Design the end closure for a drone's landing skids. A skid is a carbon tube, 16 mm outside and 14 mm inside, cut square; a foam sleeve of 30 mm outside diameter surrounds its last 55 mm and ends flush with the tube. The closure keeps mud and water out and shields the cut fibres when the end knocks against stones or is pushed along rough ground, and it must not stand out beyond the tube's outside diameter, so that a new sleeve can slide on over that end. An M4 screw joint inside the tube begins 124 mm from the end. Each aircraft has four tube ends, which makes 400 closures a year.

Knocks on stones rule out a soft cap, so this is a small solid plug turned from 6061 bar. It takes the blow on metal and passes it squarely into the tube's end.

The head is 16 mm across, the same as the tube, so it covers the whole cut edge and a new sleeve still slides over it. At 2 mm thick it adds little length or weight. A spigot of 13.9 mm goes 8 mm into the 14 mm bore. The 0.1 mm difference on the diameter is for adhesive, which both holds the plug and seals the tube. The nearest screw joint is far out of its way.

The spigot's end is chamfered 0.4 mm to start it in the bore, and the head's outer edge likewise, so no sharp rim is left to catch. The spigot is turned first, the piece is parted off, and the head is faced. Anodising protects it from wet ground until stones scrape the head bare, and bare aluminium that touches carbon corrodes faster in the wet. So the adhesive goes under the head as well as round the spigot: it keeps water out of the joint, and with the unworn anodising there it keeps metal and carbon apart.

The part in FreeCAD (millimetres):

```python
"""Skid plug."""

import FreeCAD as App
import Part
from FreeCAD import Vector

BOND = 0.1  # on the diameter, for adhesive
LEAD_IN = 0.4
LEG_D = 16
TUBE_WALL = 1  # of legs and skids
PLUG_HEAD, PLUG_L = 2, 8
SPIGOT_D = LEG_D - 2 * TUBE_WALL - BOND

head = Part.makeCylinder(LEG_D / 2, PLUG_HEAD)
spigot = Part.makeCylinder(SPIGOT_D / 2, PLUG_L, Vector(0, 0, -PLUG_L))
plug = head.fuse(spigot).removeSplitter()
ends = [
    e
    for e in plug.Edges
    if abs(e.CenterOfMass.z + PLUG_L) < 1e-4 or abs(e.CenterOfMass.z - PLUG_HEAD) < 1e-4
]
plug = plug.makeChamfer(LEAD_IN, ends)

result = plug
Part.show(result)
```
